- Bracket that holds a turntable's drive out in front of a linear slide. 40 a year.
- Datum: the slide's centre; x along it, y back, z up from the carriage's top.
- The carriage offers two wings, 70 mm long and 9.5 mm wide, with M5 threads at x ±28, y ±45.25.
- The turntable's axis is at y -115. Its reducer hangs below: 40 mm pilot, four M5 threads on a 52 mm circle at 45°. A 25 mm spindle turns just above the reducer's face.
- An index sensor's bracket stands on top, with two M4 screws 51 mm from the turntable's axis, 12 mm apart, towards 60° from x.
- Load: 11 kg on the axis, and a 10 kg mould set down on the rim, 225 mm further out.
- A turning collar starts at z 21.

The load hangs in front of the wings, so the plate bends most at the front pair of screws, 70 mm behind the turntable's axis. There the moment is 108 N x 0.07 m + 98 N x 0.295 m = 36 N m. I take 10 mm plate, 86 mm wide. Less the two screw heads, its section modulus is 66 x 10² / 6 = 1,100 mm³, so the stress is 33 MPa, low for 6061-T6. The plate also leaves 11 mm under the collar.

A 40 mm hole right through centres the reducer's pilot and leaves room for the spindle. All eight M5 heads are sunk 5 mm, flush with the top. The sensor bracket gets two M4 threads.

It is milled from plate, with the pilot bored, and anodised. The outline is a plain 86 x 214 mm rectangle with rounded corners.

The part in CadQuery (millimetres):

```python
"""Saddle."""

from math import cos, radians, sin
import cadquery as cq

BOTH = (-1, 1)


def grid(dx, dy, x=0, y=0):
    return [(x + i * dx / 2, y + j * dy / 2) for i in BOTH for j in BOTH]


def polar(r, angle):
    return (r * cos(radians(angle)), r * sin(radians(angle)))


def bolt_circle(d, count=4, start=45):
    return [polar(d / 2, start + 360 * k / count) for k in range(count)]


CLEAR = {3: 3.4, 4: 4.5, 5: 5.5, 6: 6.6, 8: 9, 10: 11}  # ISO 273, medium
COUNTERBORE = {3: 6.5, 4: 8, 5: 10, 6: 11, 8: 15}
REDUCER = {60: (40, 52, 5, 16, 35, 42, 46), 80: (60, 70, 6, 20, 40, 72, 42)}  # by frame size: pilot, bolt circle, screw, shaft and its length at the output; lengths of case and adapter
SLIDE_W = 100
CARRIAGE_WING = 9.5
SADDLE_W, SADDLE_T, SADDLE_Y = 86, 10, (-160, 54)
SADDLE_SCREWS = grid(56, SLIDE_W - CARRIAGE_WING)
PLATTER_Y = -115
INDEX_R = 35
INDEX_ANGLE = 60
INDEX_SCREWS = ((16, -6), (16, 6))


def shifted(points, x=0, y=0):
    return [(u + x, v + y) for u, v in points]


saddle = (
    cq.Workplane("XY")
    .center(0, sum(SADDLE_Y) / 2)
    .rect(SADDLE_W, SADDLE_Y[1] - SADDLE_Y[0])
    .extrude(SADDLE_T)
    .edges("|Z")
    .fillet(3)
)
saddle = (
    saddle.faces(">Z")
    .workplane(origin=(0, PLATTER_Y, SADDLE_T))
    .hole(REDUCER[60][0])
)
saddle = (
    saddle.faces(">Z")
    .workplane(origin=(0, 0, SADDLE_T))
    .pushPoints(SADDLE_SCREWS + shifted(bolt_circle(REDUCER[60][1]), 0, PLATTER_Y))
    .cboreHole(CLEAR[5], COUNTERBORE[5], 5)
)
saddle = (
    saddle.faces(">Z")
    .workplane(origin=(0, PLATTER_Y, SADDLE_T))
    .transformed(rotate=(0, 0, INDEX_ANGLE))
    .pushPoints(shifted(INDEX_SCREWS, INDEX_R))
    .hole(4)
)

result = saddle
```
